Design the cross bar that ends each band of a bracelet; we use 40,000 a year. The same bar serves in two places, once as the clasp's anchor and once as the catch.

It ties two end links together. They are 2.5 mm wide with 1.2 mm through holes, and the bar must keep their inner flanks 7.0 mm apart and never work loose. Nothing may stand out beyond the links.

As anchor, it carries a clasp base 6.85 mm wide with a 1.6 mm bore, which is slid on after one end link is fitted and then swings freely. As catch, it drops into a groove of 0.8 mm radius and is held by two hooks, each 2.1 mm wide, at the outer edges of the same base. The closed bracelet may be pulled with 100 N. It gets wet with sweat and sea water.

As catch, the bar takes 50 N from each hook, about 1.14 mm from the end link, which bends it with 57 N·mm. At 1.5 mm diameter that is about 170 MPa; a 1.1 mm pin would see two and a half times as much. Links that grip the bar firmly move part of this bending to its narrower ends, and as anchor it depends on where the base bears, so both places need a pull test. The 1.5 mm also runs freely in the base's 1.6 mm bore and fits the groove.

Both ends step down to a knurl 1.3 mm over its crests, 0.1 mm larger than the links' holes. The steps leave shoulders 7.0 mm apart, and the links are pressed up against them, so the gap sets itself.

Each knurled end is 2.4 mm long in a 2.5 mm link and stays 0.1 mm below the flank. The whole bar is 11.8 mm long, with pointed ends to start it in the holes. It is headed from 316L wire, with the knurls rolled on.

CAD program (FreeCAD, mm):

```python
"""Clasp bar."""

import FreeCAD as App
import Part
from FreeCAD import Vector

WIDTH = 12
SIDE_W = 2.5
ROW_GAP = WIDTH - 2 * SIDE_W
BOTH_ENDS = [-1, 1]
BORE = 1.2
POINT_L, POINT_DROP = 0.3, 0.15
KNURL_GRIP = 0.1
BAR_D = 1.5
BAR_END_L = 2.4
BAR_L = ROW_GAP + 2 * BAR_END_L


def pin_outline(d, length, hole, knurl_l, knurled, grip):
    """(r, z) round a pointed pin, whose knurled ends are larger than their hole by grip."""
    halves, z = [], length / 2
    for end in BOTH_ENDS:
        r = (hole + grip) / 2 if end in knurled else d / 2
        shoulder = [(d / 2, z - knurl_l), (r, z - knurl_l)] if end in knurled else []
        halves.append([(u, end * v) for u, v in (*shoulder, (r, z - POINT_L), (hole / 2 - POINT_DROP, z), (0, z))])
    return halves[0][::-1] + halves[1]


d = BAR_D
length = BAR_L
hole = BORE
knurl_l = BAR_END_L
knurled = BOTH_ENDS

outline = pin_outline(d, length, hole, knurl_l, knurled, KNURL_GRIP)  # plain at the crests
points = [Vector(r, 0, z) for r, z in outline]
profile = Part.Face(Part.makePolygon(points + points[:1]))
pin = profile.revolve(Vector(0, 0, 0), Vector(0, 0, 1), 360)

result = pin
Part.show(result)
```
